- Job: frame the window of a wafer load port on the operator's side, and house its row of state lamps.
- Axes in mm: x from the middle, y towards the tool, z from the floor.
- It lies on a frame plate 472 wide whose front is at y -8. The plate can be drilled, and is reached from behind.
- A pod's mouth passes through it into the plate's pocket, 400 × 350, z 893 to 1243.
- Lamp board: 250 × 30 × 1.6, centred at z 1266, with plugs on its back and three 3.2 holes for M3 screws at x 0 and ±64.4, z 1257. Eight lamps stand 13.5 forward of it at z 1273, pitch 32.2; each is 10 across with an 11 flange.
- A legend strip, 269 × 38 × 3, is stuck on the front at z 1246 to 1284.
- Limits: the deck's top at z 862 and a header's underside at z 1295.
- Outer faces are wiped with isopropanol. Yearly need: 600.

A flat ring with a deep pocket in its back suits milling from 6061-T6 plate, and at 600 a year it needs no mould. It is painted.

- **Outline:** 462 × 422, which leaves 2 above the deck and 9 below the header. The opening repeats the frame's 400 × 350 pocket, so no step meets the pod.
- **Thickness:** 18, made up of a 10.5 pocket and a 7.5 face. Behind the 1.6 board, 8.9 remains for plugs and cable. Through face and strip, the lamps end 3 proud.
- **Lamp holes:** 11.5, to pass the 11 flanges.
- **Fixing:** six blind M4 threads take screws from behind the frame. Their drillings end about 6 short of the front, so no screw shows.
- **Board threads:** the three M3 threads run right through the thin face. The legend strip covers them.
- **Front edges:** rounded 1.5, so that a wiping cloth doesn't catch.

The part in FreeCAD (millimetres):

```python
"""Bezel."""

import FreeCAD as App
import Part
from FreeCAD import Vector

FRONT = Vector(0, -1, 0)
SIDES = (-1, 1)
FRAME_FRONT = -8
FRAME_BACK = 8
BEZEL_W, BEZEL_BOTTOM, BEZEL_TOP, BEZEL_R, BEZEL_EDGE_R, BEZEL_FRONT = 462, 864, 1286, 30, 1.5, -26
MOUTH_W, MOUTH_BOTTOM, MOUTH_TOP, MOUTH_R = 400, 893, 1243, 3.5
LAMP_PITCH, LAMP_Z, LEGEND_Z, LAMP_SEAT = 32.2, 1273, 1257, -18.5
LAMPS_X = [(k - 3.5) * LAMP_PITCH for k in range(8)]
BOARD_T = 1.6
LAMP_BOARD = (-125, 125, 1251, 1281)

PITCH = {2.5: 0.45, 3: 0.5, 4: 0.7, 5: 0.8, 6: 1, 8: 1.25, 10: 1.5}

BEZEL_SCREWS = [Vector(s * 215, FRAME_BACK - 5, z) for s in SIDES for z in (900, 1075, 1250)]
LAMP_BOARD_SCREWS = [Vector(k * 2 * LAMP_PITCH, LAMP_SEAT + BOARD_T, LEGEND_Z) for k in (-1, 0, 1)]


def prism(u0, u1, v0, v1, radius, start, end):
    """A block along y with rounded corners in x, z."""
    box = Part.makeBox(u1 - u0, end - start, v1 - v0, Vector(u0, start, v0))
    middle = (start + end) / 2
    corners = [e for e in box.Edges if abs(e.CenterOfMass.y - middle) < 0.01]
    return box.makeFillet(radius, corners)


def rounds(starts, way, d, length):
    return [Part.makeCylinder(d / 2, length, start, way) for start in starts]


def tap(seats, d, length, through=0):
    """Tapped holes for a set of screws: two pitches past their tips and drilled two more, or on through."""
    pitch = PITCH[d]
    return (rounds(seats, FRONT, d, length + 2 * pitch + through)
            + rounds(seats, FRONT, d - pitch, length + 4 * pitch))


piece = prism(-BEZEL_W / 2, BEZEL_W / 2, BEZEL_BOTTOM, BEZEL_TOP, BEZEL_R, BEZEL_FRONT, FRAME_FRONT)
piece = piece.cut(prism(-MOUTH_W / 2, MOUTH_W / 2, MOUTH_BOTTOM, MOUTH_TOP, MOUTH_R, BEZEL_FRONT, FRAME_FRONT))
front_edges = [e for e in piece.Edges if abs(e.CenterOfMass.y - BEZEL_FRONT) < 0.01]
piece = piece.makeFillet(BEZEL_EDGE_R, front_edges)

u0, u1, v0, v1 = LAMP_BOARD
piece = piece.cut(prism(u0 - 1, u1 + 1, v0 - 1, v1 + 1, 3 + 1, LAMP_SEAT, FRAME_FRONT))
piece = piece.cut(rounds([Vector(x, LAMP_SEAT, LAMP_Z) for x in LAMPS_X], FRONT, 11.5, 10))
for hole in tap(BEZEL_SCREWS, 4, 20) + tap(LAMP_BOARD_SCREWS, 3, 8, through=2):
    piece = piece.cut(hole)

result = piece
Part.show(result)
```
